Plain bearing for the output shaft of a window cleaning robot's disc drive. The same part serves at both ends of the shaft.

- Shaft: stainless steel, ground to 7.95 mm, 70 rpm in both directions. At one end it runs in only 5 mm of the bore.
- Radial load: up to 100 N, at a stall.
- Axial load: up to about 30 N, when the robot is pulled off the glass, through a hardened washer of 8 x 14 x 1 mm that bears on the bush's face.
- Seat: an 11.0 mm bore in an ABS moulding, 4.8 mm deep from its shoulder. Over the shoulder there is room for 16 mm diameter and 1.9 mm height, of which 0.4 mm must stay free as the shaft's end play.
- It must stay put in the plastic without glue.
- No relubrication during the robot's life; damp air may reach one end.
- Each robot takes four, so 200,000 a year.

Nobody will oil this bearing again, so it is oil-filled bronze, pressed and sintered. That process also gives the flange and bore directly, with no turning.

The bore is 8.0 mm, which leaves 0.05 mm on the shaft. Over the 5 mm that the shaft's end reaches, 100 N gives 100 / (8 x 5) = 2.5 MPa. At 70 rpm the surface moves at only 29 mm/s, an easy duty for this material.

The body is 11.1 mm across and 4.5 mm long, a 0.1 mm press in the ABS seat, with a bevelled end to start it. It stops 0.3 mm short of the seat's floor, so the flange always lands on the shoulder.

The flange is 14 mm across, to match the washer, and 1.5 mm thick. It spreads the 30 N over about 94 mm², or 0.3 MPa, and keeps the washer off the plastic.

The model, in CadQuery:

```python
"""Bush. The flange lies under z = 0."""

import cadquery as cq

BUSH = dict(bore=8, d=11, flange=14, length=4.5)
BUSH_FLANGE_T = 1.5
PRESS = 0.1


def turned(points):
    """The solid that a section of (radius, height) corners sweeps about Z."""
    return cq.Workplane("XZ").polyline(points).close().revolve(360, (0, 0), (0, 1))


bore, r, flange, length = BUSH["bore"] / 2, (BUSH["d"] + PRESS) / 2, BUSH["flange"] / 2, BUSH["length"]
bush = turned([(bore + 0.35, -BUSH_FLANGE_T), (flange, -BUSH_FLANGE_T), (flange, 0), (r, 0), (r, length - 0.3), (r - 0.3, length), (bore, length),
               (bore, 0.2 - BUSH_FLANGE_T), (bore + 0.15, 0.2 - BUSH_FLANGE_T)])

result = bush
```
